- One of two sprung jaws that grip a phone by its edges; a hand pulls it open.
- Datum: forward from the supporting arm's face, up or down from the clamp's axis, outward from the phone's edge.
- Two steel rods pull it inward: 2.4 mm, at 7.3 forward, ±6.6 high. Under their 4.1 × 0.9 mm heads they are knurled to 2.5 mm for 7.5 mm.
- Soft pad, 2 mm thick, between jaw and phone. Four 3 mm pegs at 22 forward, ±17, and 10.5 forward, ±15.2.
- Clamp: the phone's edge is 28 mm from its axis when shut, 50 when open. A middle channel, 5.4 to 9.2 forward and 6.4 high, opens at its end, 27.75 from the axis. A fixed ring of 4.6 mm radius stands on the axis.
- Phone: back 10.5 forward, about 8 mm thick.
- The jaw sweeps past the arm when the clamp turns. The arm's ledge, 30 mm wide, reaches 24.9 mm forward, about 51 mm below the clamp's axis.
- Spring pull 7 to 16 N.
- 200,000 a year.

The phone is gripped about 7 mm in front of the rods, so 16 N twists the jaw with some 0.11 N m. The two rods take most of that, and a middle guide in the clamp's channel steadies the jaw.

The guide reaches 22.7 mm inward from the phone's edge. Fully open, its end is still just inside the clamp; shut, it stops 0.7 mm from the fixed ring.

The jaw is injection-moulded ABS, 43 mm high and 7.5 mm thick. Two horns reach 25.5 mm forward, past the phone's front, to back the pad there; the middle is notched. It starts 0.3 mm in front of the arm's face, so it passes that when the clamp turns. It clears the ledge only while the phone's edge is within 38 mm of the axis: for a phone over 76 mm wide, the clamp is turned first, with the jaws shut. Over the ledge the lower jaw then opens only to about 42 mm.

Bosses carry the rods through the pad to the phone's edge line. Each bore is 2.46 mm over its inner 2.9 mm and grips the knurl over 2.3 mm of that, and the sunk head, 0.5 mm below the surface, takes the pull. A pocket behind the pad leaves a 2.3 mm outer wall, thinning to 1.7 mm in the horns, which limits sink. Beside each bore, though, a solid boss would be 4.2 mm wide and 5 mm long, and could sink the face outside it. So each boss has a 2.4 mm core hole at 3.2 forward, 7 mm deep from the phone's side, which leaves 2.5 mm of plastic outside it and 1.6 mm between it and the bore. Four 3 mm holes take the pad's pegs. If they were only 3 mm deep, they would leave 4.5 mm of plastic outside the two at 10.5 forward and 3.3 mm outside those in the horns, and the face could sink there too. The first two are therefore 5 mm deep and those in the horns 4 mm, which leaves 2.5 and 2.3 mm. Core and peg holes have these widths at their floors and widen toward the phone by 0.6° a side, so that they leave the mould easily.

CAD program (CadQuery, mm):

```python
"""Left jaw."""

import cadquery as cq
from math import atan2, cos, radians, sin, tan

DRAFT = 1
LEAST_DRAFT = 0.6
LAND = 2.9  # the length of a seat that grips, moulded without draft
CLAMP_WALL = 1.3
SPLIT = 5.4
LANE = 3.8
ROD_V = 6.6
ROD_HEAD_D = 4.1
ROD_SINK = 1.4
FRONT_ROD, REAR_ROD = SPLIT + LANE / 2, CLAMP_WALL + LANE / 2  # the right rods pass behind the left ones
JAW_H = 43
JAW_DEPTH = 25.5
JAW_T = 7.5
PAD_T = 2
JAW_BACK, JAW_SHOULDER, HORN_V, NOTCH_V, NOTCH_IN, NOTCH_OUT = 30, 7.7, 13, 9.5, 14.7, 10.8
BLADE_W, BLADE_T, BLADE_L = 6, 3.4, 22.7  # the jaw's middle guide
JAW_PEGS, PEG_D = [(u, side * v) for u, v in ((22, 17), (10.5, 15.2)) for side in (1, -1)], 3


def mirrored(half):
    """A closed outline from its half above the x axis."""
    points = [*((x, -y) for x, y in half), *reversed(half)]
    return [*points, points[0]]


def turned(*points):
    """A solid of revolution about z from (radius, height) corners."""
    return cq.Workplane("XZ").polyline(points).close().revolve(360, (0, 0, 0), (0, 1, 0))


def post(d, root, tip, draft=LEAST_DRAFT):
    """A round post or core pin along z, d across at its tip and wider toward its root."""
    return turned((0, root), (d / 2 + abs(tip - root) * tan(radians(draft)), root), (d / 2, tip), (0, tip))


def block(x0, x1, y0, y1, root, tip, draft=LEAST_DRAFT, r=0):
    """A rib or pocket along z, with these sizes at its tip and wider toward its root."""
    sections = []
    for z, grow in ((root, abs(tip - root) * tan(radians(draft))), (tip, 0)):
        section = cq.Sketch().rect(abs(x1 - x0) + 2 * grow, abs(y1 - y0) + 2 * grow)
        if r:
            section = section.vertices().fillet(r + grow)
        sections.append(section.moved(cq.Location(((x0 + x1) / 2, (y0 + y1) / 2, z))))
    return cq.Workplane().placeSketch(*sections).loft(ruled=True)


KNURL_D = 2.5
JAW_OUT, JAW_EDGE, JAW_CLEAR = PAD_T + JAW_T, 1.2, 0.3  # the jaws roll clear of the arm's face


def jaw_outline(z, notch, inset=0):
    half = [(JAW_CLEAR + inset, JAW_BACK / 2 - inset), (JAW_SHOULDER + inset, JAW_H / 2 - inset), (JAW_DEPTH - inset, JAW_H / 2 - inset),
            (JAW_DEPTH - inset, HORN_V + inset), (notch, NOTCH_V + 4 * inset)]
    return cq.Sketch().polygon(mirrored(half)).vertices().fillet(2.2).moved(cq.Location((0, 0, z)))


def jaw_pocket_outline(z, notch, inset):
    half = [(JAW_CLEAR + 1.5 + inset, 14.2 - inset), (8.3 + inset, 20 - inset), (19.3 - inset, 20 - inset), (19.3 - inset, 13.2 + inset), (notch, 10.9 + inset)]
    return cq.Sketch().polygon(mirrored(half)).moved(cq.Location((0, 0, z)))


def rod_bosses(root, tip):
    return [block(REAR_ROD - 2.1, FRONT_ROD + 2.1, v - 2.1, v + 2.1, root, tip, DRAFT, 1.9) for v in (ROD_V, -ROD_V)]


def jaw(rod):
    floor = JAW_OUT - ROD_SINK - 0.9
    pocket = (
        cq.Workplane()
        .placeSketch(jaw_pocket_outline(PAD_T, NOTCH_IN - 1.6, 0), jaw_pocket_outline(floor, NOTCH_OUT - 0.2, 0.1))
        .loft(ruled=True)
    )
    for u, v in JAW_PEGS[2:]:
        pocket = pocket.cut(post(PEG_D + 2.2, floor, PAD_T).translate((u, v, 0)))

    part = (
        cq.Workplane()
        .placeSketch(jaw_outline(PAD_T, NOTCH_IN), jaw_outline(JAW_OUT, NOTCH_OUT, 0.12))
        .loft(ruled=True)
    )

    # the horns thin toward their tips
    start, run, drop = 13, JAW_DEPTH + 1 - 13, 2.8
    half_turn = atan2(drop, run)
    radius = run / sin(2 * half_turn)
    thinning = (
        cq.Workplane("XZ")
        .moveTo(start, JAW_OUT)
        .threePointArc(
            (start + radius * sin(half_turn), JAW_OUT - radius * (1 - cos(half_turn))),
            (JAW_DEPTH + 1, JAW_OUT - drop),
        )
        .lineTo(JAW_DEPTH + 1, JAW_OUT + 1)
        .lineTo(start, JAW_OUT + 1)
        .close()
        .extrude(JAW_H, both=True)
    )
    part = part.cut(thinning)

    # the rim of the outer face, without the seams where the horns begin to thin
    part = (
        part.faces()
        .filter(lambda f: f.normalAt().z > 0.95)
        .edges()
        .filter(lambda e: abs(e.Center().x - start) > 0.01)
        .fillet(JAW_EDGE)
    )
    part = part.cut(pocket)
    for boss in rod_bosses(floor, 0):
        part = part.union(boss)

    # the middle guide, with two flutes
    blade = (
        cq.Workplane("XY", origin=(FRONT_ROD, 0, floor))
        .rect(BLADE_T + 0.1, BLADE_W + 0.1)
        .extrude(-floor - BLADE_L, taper=LEAST_DRAFT)
    )
    flute_u = FRONT_ROD + BLADE_T / 2
    for v in (1.15, -1.15):
        blade = blade.cut(block(flute_u - 0.6, flute_u + 0.6, v - 0.35, v + 0.35, -BLADE_L, floor))
    part = part.union(blade)

    for pegs, deep in ((JAW_PEGS[:2], 4), (JAW_PEGS[2:], 5)):  # deep enough to keep the face outside them from sinking
        for u, v in pegs:
            part = part.cut(post(PEG_D, PAD_T - 1, PAD_T + deep).translate((u, v, 0)))

    bore, seat = KNURL_D / 2 - 0.02, JAW_OUT - ROD_SINK
    spare = FRONT_ROD + REAR_ROD - rod  # where the other jaw has its rods
    for v in (ROD_V, -ROD_V):
        part = part.cut(post(ROD_HEAD_D + 0.4, JAW_OUT + 1, seat, 2).translate((rod, v, 0)))
        part = part.cut(turned((0, 0), (bore, 0), (bore, LAND), (bore + 0.06, seat), (0, seat)).translate((rod, v, 0)))
        # cores the bosses beside the bores, against sink
        part = part.cut(post(2.4, -1, 7).translate((spare, v, 0)))
    return part


result = jaw(FRONT_ROD)
```
